A robot's table runs in a trough in the middle of a wide, thin-decked base. This rib carries the trough from below, from one side of the base to the other. Positions: x from the middle, z from the base's underside.

- Trough: flat underside at z 95; two M4 screws come down at x ±12.
- Posts: 15 mm square, centred at x ±213.5, top at z 55, each with M5 threads at z 28 and 46 facing the rib. The extruded base may put them 1 mm off.
- Base: its sides come in to x ±222 between z 20 and 41, and along each side a ridge from x 191 to 203 rises to z 19.
- Load: 900 N down at the middle, with the table at its front end; sink less than 0.1 mm.
- Fan air and motor cables must pass through between z 30 and 65.
- Flat leads pass below, up to z 17; others cross above z 58, beyond x ±158.
- Two per robot, 800 a year.

Stiffness decides this part, so I make it as deep as the leads and the base's ridges allow: from z 20 up to the trough at z 95. In 12 mm 6061 plate, 900 x 427³ / (48 x 70,000 x 370,000) gives 0.06 mm at the middle, and the lower ends add about 0.01 mm.

Beyond x 155 the top drops to z 55, which lets the other leads cross. Bending is small there. Six 32 mm holes let air and cables through. They sit at z 48, which leaves 12 mm of metal below them and more above.

The part is a flat outline with holes, so it is milled from plate in one setting, and the two M4 threads, 10 mm deep, are drilled into the top edge. The post holes are 7 mm for M5 screws. That 1 mm of play each way lets the fitter draw the rib up to the trough first and clamp it to the posts afterwards, without bending either.

The part in build123d (millimetres):

```python
"""Cross rib."""

import math
from functools import cache
from build123d import *

PITCH = {2.5: 0.45, 3: 0.5, 4: 0.7, 5: 0.8, 6: 1, 8: 1.25}  # ISO metric coarse
DRILL_POINT = 140
BASE_H = 128
TROUGH_DEPTH = 25
SEAT_T = 8
SEAT_Z = BASE_H - TROUGH_DEPTH
RIB_T = 12
RIB_END = 221
RIB_LOW = 20
RIB_SHOULDER = 55
RIB_SLOPE = (130, 155)
RIB_WINDOW, RIB_WINDOW_XS, RIB_WINDOW_Z, RIB_SCREW_U = 32, (36, 81, 126), 48, 12
POST, POST_BOLT_ZS, POST_BOLT_HOLE = 15, (28, 46), 7  # the holes' play takes up the extrusion's tolerance
POST_X = RIB_END - POST / 2
HANGING = (Align.CENTER, Align.CENTER, Align.MAX)
ARC = "arc"


def mirrored(half):
    return half + [(-c[0], *c[1:]) for c in half[::-1] if c[0]]


def profile(corners):
    """A face through corners (x, y) or (x, y, radius); (x, y, ARC) is the middle of an arc between its neighbours."""
    with BuildSketch() as face:
        with BuildLine():
            for a, b, c in zip(corners, corners[1:] + corners[:1], corners[2:] + corners[:2]):
                if ARC in b:
                    ThreePointArc(a[:2], b[:2], c[:2])
                elif ARC not in a:
                    Line(a[:2], b[:2])
        make_face()
        for x, y, radius in (c for c in corners if len(c) == 3 and ARC not in c):
            fillet(face.vertices().sort_by_distance((x, y, 0))[0], radius)
    return face.sketch


@cache
def drilled(d, depth, core, further):
    with BuildPart() as hole:
        Cylinder(d / 2, depth, align=HANGING)
        Cylinder(core / 2, depth + further, align=HANGING)
        with Locations((0, 0, -depth - further)):
            Cone(0, core / 2, core / 2 / math.tan(math.radians(DRILL_POINT / 2)), align=HANGING)
    return hole.part


def tapped(d, depth):
    """Blind threads, drilled two pitches deeper."""
    add(drilled(d, depth, d - PITCH[d], 2 * PITCH[d]), mode=Mode.SUBTRACT)


POST_BOLTS = [(x, z) for x in (-POST_X, POST_X) for z in POST_BOLT_ZS]


@cache
def make_cross_rib():
    top = SEAT_Z - SEAT_T
    with BuildPart() as rib:
        with BuildSketch(Plane.XZ):
            add(profile(mirrored([(RIB_END, RIB_LOW, 2), (RIB_END, RIB_SHOULDER, 2), (RIB_SLOPE[1], RIB_SHOULDER, 10), (RIB_SLOPE[0], top, 10)])))
            with Locations([(side * x, RIB_WINDOW_Z) for side in (-1, 1) for x in RIB_WINDOW_XS]):  # for the fan's air and the X motor's cables
                Circle(RIB_WINDOW / 2, mode=Mode.SUBTRACT)
            with Locations(POST_BOLTS):
                Circle(POST_BOLT_HOLE / 2, mode=Mode.SUBTRACT)
        extrude(amount=RIB_T / 2, both=True)
        with Locations([(u, 0, top) for u in (-RIB_SCREW_U, RIB_SCREW_U)]):
            tapped(4, 10)
    return rib.part


result = make_cross_rib()
```
